Design the cover through which four hand levers leave a forklift's dashboard, 100 a year. The levers are 12 mm rods at x 15, 65, 115 and 232 from the truck's centre line, and swing 15° fore and aft about one axis, 43 mm below the dashboard's surface. They are straight up to 95 mm from that axis, and three of them bend above it. The dashboard has a 40 mm hole for each lever and four 5.5 mm holes for screws from below, at x 160 and 190, 60 mm before and behind the axis. An instrument pod ends at x -15, and a desk starts at x 278. The first three levers work hydraulics and the fourth works travel, so a hand should feel the difference.

A surface that is round about the levers' axis keeps the same gap through the whole swing. I give each lever a hump of 89 mm radius, which rises 46 mm above the dashboard and ends below the levers' bends. Slots of about 15.5 × 68 mm leave some 5 mm at each end of the 15° throw.

The three hydraulic humps have nine cross ribs each, 1.5 mm high; the travel hump is smooth. All four stand on one 272 × 176 mm plate, which fits between pod and desk.

It is ABS, injection-moulded with a 3 mm wall. At 100 a year the mould must be simple, so everything releases straight up or down. The humps' sides slope about 3°, the outermost ribs sit high enough not to undercut, and the slots widen downward. Six bosses have cored 3.5 mm holes for 4.2 mm tapping screws from below, so no screw heads show.

The dashboard's four holes alone would hold the plate poorly at its left end. It reaches 172 mm past the nearest of them, and a pull of 10 N would lift that end by more than 5 mm. So two of the six bosses stand at x 40, 80 mm before and behind the axis, in the gap between the first two humps. That leaves 52 mm free. Even a flat plate 176 mm wide, of ABS with 2,200 N/mm², would lift there by only 10 × 52.5³ / (3 × 2,200 × 396) = 0.6 mm. I ask the dashboard's designer for a 5.5 mm hole under each of these two bosses.

The model, in CadQuery:

```python
"""Lever gate."""

from math import radians, tan
import cadquery as cq

DASH_Z = 1313
LEVER_Z = 1270
LEVER_D = 12
SHELL_T = 3
SECTIONS = {"Lift": 15, "Tilt": 65, "Reach": 115, "Shift": 165}
LEVERS = {"Lift": 15, "Tilt": 65, "Reach": 115, "Travel": 232}
GATE_R, GATE, GATE_X = 89, (272, 176), 123.5
GATE_SCREWS = [(x, y) for x in (160, 190) for y in (-60, 60)] + [(40, -80), (40, 80)]  # the last two hold the left end
PILOT_D = 3.5
DROP = LEVER_Z - DASH_Z


def boot(x, wall=0):
    """A boot about the levers' axis, drawn at the dashboard's height."""
    r = GATE_R - wall
    profile = (
        cq.Sketch()
        .polygon([(wall - 24, 0), (wall - 19, r), (19 - wall, r), (24 - wall, 0), (wall - 24, 0)])
        .vertices(">Y")
        .fillet(4 - wall)
    )
    return (
        cq.Workplane("XY", origin=(x, 0, DROP))
        .placeSketch(profile)
        .revolve(360, (0, 0, 0), (1, 0, 0))
    )


def ribs(x):
    return (
        cq.Workplane("YZ", origin=(x - 14, 0, DROP))
        .polarArray(GATE_R - 5.5, 42, 12, 9, fill=False)
        .circle(7)
        .extrude(28)
    )


def lever_slot(x):
    """Widens by one degree on its way down."""
    spread = GATE_R * tan(radians(1))
    length, width, radius = LEVER_D + 2, 67, 4
    bottom = (
        cq.Sketch()
        .rect(length + 2 * spread, width + 2 * spread)
        .vertices()
        .fillet(radius + spread)
    )
    top = cq.Sketch().rect(length, width).vertices().fillet(radius)
    return (
        cq.Workplane("XY", origin=(x, 0, 0))
        .placeSketch(bottom, top.moved(cq.Location(cq.Vector(0, 0, GATE_R))))
        .loft()
    )


def outer_bosses(places):
    profile = (
        cq.Sketch()
        .polygon([(0, 0), (4.4, 0), (4, 17), (0, 17), (0, 0)])
        .vertices(">XY")
        .fillet(1)
    )
    boss = cq.Workplane("XZ").placeSketch(profile).revolve(360, (0, 0, 0), (0, 1, 0)).val()
    return cq.Workplane("XY").pushPoints(places).eachpoint(lambda loc: boss.moved(loc))


def pilot_holes(places, depth=14.5):
    """Cored for 4.2 tapping screws that come from below."""
    hole = (
        cq.Workplane("XZ")
        .polyline([(0, 0), (PILOT_D / 2, 0), (PILOT_D / 2 - 0.011 * depth, depth), (0, depth)])
        .close()
        .revolve(360, (0, 0, 0), (0, 1, 0))
        .val()
    )
    return cq.Workplane("XY").pushPoints(places).eachpoint(lambda loc: hole.moved(loc))


def make_lever_gate():
    above = cq.Workplane("XY", origin=(GATE_X, 0, 0)).box(400, 400, 200, centered=(True, True, False))
    gate = (
        cq.Workplane("XY", origin=(GATE_X, 0, 0))
        .rect(*GATE)
        .extrude(SHELL_T)
        .edges("|Z")
        .fillet(12)
    )
    # four boots; those of the valve are ribbed
    for name, x in LEVERS.items():
        body = boot(x)
        if name in SECTIONS:
            body = body.union(ribs(x))
        gate = gate.union(body.intersect(above))
    gate = gate.union(outer_bosses(GATE_SCREWS))

    for x in LEVERS.values():
        gate = gate.cut(boot(x, SHELL_T))
    gate = gate.cut(pilot_holes(GATE_SCREWS))
    for x in LEVERS.values():
        gate = gate.cut(lever_slot(x))
    return gate


result = make_lever_gate()
```
